Closing the rear of a 20 mm air cylinder at up to 6 bar, this cap also stops the piston, through a urethane bumper 15 x 9 x 1.5 mm that must stand 0.3 mm proud of its front face. Taking that face as zero, the cylinder's bore widens from 20 to 21 mm between 3.8 and 5.3 mm back, and a DIN 472 circlip for a 21 mm bore bears on the cap at 6.5 mm; behind the circlip lies a centring recess that must stay empty. The rear air port, a 1.5 mm drilling, enters the bore level with the cap's front face, in a relief 21 mm across that runs all round and ends 1.7 mm back; the cap must seal behind it. It seals with a 17 x 1.5 mm O-ring, has to come out from the rear for service once the circlip is off, and is needed 1,000 times a year.

Air pushes the cap against its circlip with 314 mm² x 0.6 = 188 N, a light load, so 6061-T6 turned from bar and anodised is enough.

The outside follows the bore: a 19.92 mm spigot, a taper, and a flange 20.97 mm across and 1 mm thick that gives the circlip a full seat. The taper begins 4.0 mm back, 0.2 mm behind the bore's own. That 0.2 mm of end play lets the circlip snap in, and air pressure then takes it up.

The O-ring groove is 17.6 mm across and lies 1.8 to 3.8 mm back, between the port's relief and the bore's taper. In a 20 mm bore this leaves 1.2 mm for a 1.5 mm cord, about 20% squeeze.

The bumper sits in a recess 14.6 mm wide and 1.2 mm deep, which grips its rim and leaves 0.3 mm proud; the face round it is a hard stop. A blind M3 thread in the back takes a screw to pull the cap out, and doesn't open a leak.

CAD program (OpenSCAD, mm):

```openscad
// Rear cap.

$fn = 96;
eps = 0.01;

LENGTH = 86;
LEAD = 0.3;  // lead-in chamfer of bores, pins and shafts
PITCH = 0.5;  // M3
POINT_ANGLE = 140;
MOUTH = 0.2;  // chamfer at a tapped or drilled hole
BORE = 20;
RECESS_D = 21;  // centring recess 21 H9
RECESS_DEPTH = 1.5;
RECESS_BORED = RECESS_D + 0.05;  // anodising closes it by 0.025, to the middle of H9
RAMP_L = 1.5;  // 19 degree lead-in for the seals, from the recess's diameter down to the bore
CLIP_T = 1;
BUMPER_SEAT_D = 14.6;
BUMPER_SEAT = 1.2;
CAP_X = 77;
CLIP_X = LENGTH - RECESS_DEPTH - CLIP_T;
CAP_L = CLIP_X - CAP_X;
CAP_FLANGE = 1;
CAP_PLAY = 0.08;
PULLER_M = 3;  // blind thread to draw the cap out by
PULLER_DEPTH = 3;
CAP_GROOVE = [1.8, 2, 17.6];  // start, width, inner diameter; for a 17 x 1.5 O-ring

function core_d(m) = m - PITCH;

function point_l(d) = d / 2 / tan(POINT_ANGLE / 2);

// Full-diameter depth of the tap drill under a thread of that depth.
function drill_depth(depth) = depth + 2 * PITCH;

// A round piece about z, from corners [station, diameter] of half its section.
module revolved(corners) {
    rotate_extrude()
        polygon([for (c = corners) [c[1] / 2, c[0]]]);
}

// A blind tapped hole with its chamfer and drill point, down from z = 0.
module tapped_hole(m, depth) {
    core = core_d(m);
    drill = drill_depth(depth);
    revolved([
        [eps, 0],
        [eps, m + 2 * (MOUTH + eps)],
        [-MOUTH, m],
        [-depth, m],
        [-depth, core],
        [-drill, core],
        [-drill - point_l(core), 0]
    ]);
}

module groove(start, width, inner, outer) {
    revolved([
        [start, inner],
        [start + width, inner],
        [start + width, outer],
        [start, outer]
    ]);
}

// Corners of a bumper's seat, from its floor out to a face at station 0.
bumper_seat = [
    [BUMPER_SEAT, BUMPER_SEAT_D],
    [LEAD, BUMPER_SEAT_D],
    [0, BUMPER_SEAT_D + 2 * LEAD]
];

// Corners [station, diameter] of the cap's outside; its taper sits in the bore's lead-in.
spigot = BORE - CAP_PLAY;
flange = RECESS_BORED - CAP_PLAY;
cap_wall = [
    [0, spigot - 2 * LEAD],
    [LEAD, spigot],
    [CAP_L - CAP_FLANGE - RAMP_L, spigot],
    [CAP_L - CAP_FLANGE, flange],
    [CAP_L, flange]
];

module cap() {
    rotate([0, 90, 0])
        difference() {
            revolved(concat([[BUMPER_SEAT, 0]], bumper_seat, cap_wall, [[CAP_L, 0]]));
            groove(CAP_GROOVE[0], CAP_GROOVE[1], CAP_GROOVE[2], RECESS_D);
            translate([0, 0, CAP_L])
                tapped_hole(PULLER_M, PULLER_DEPTH);
        }
}

cap();
```
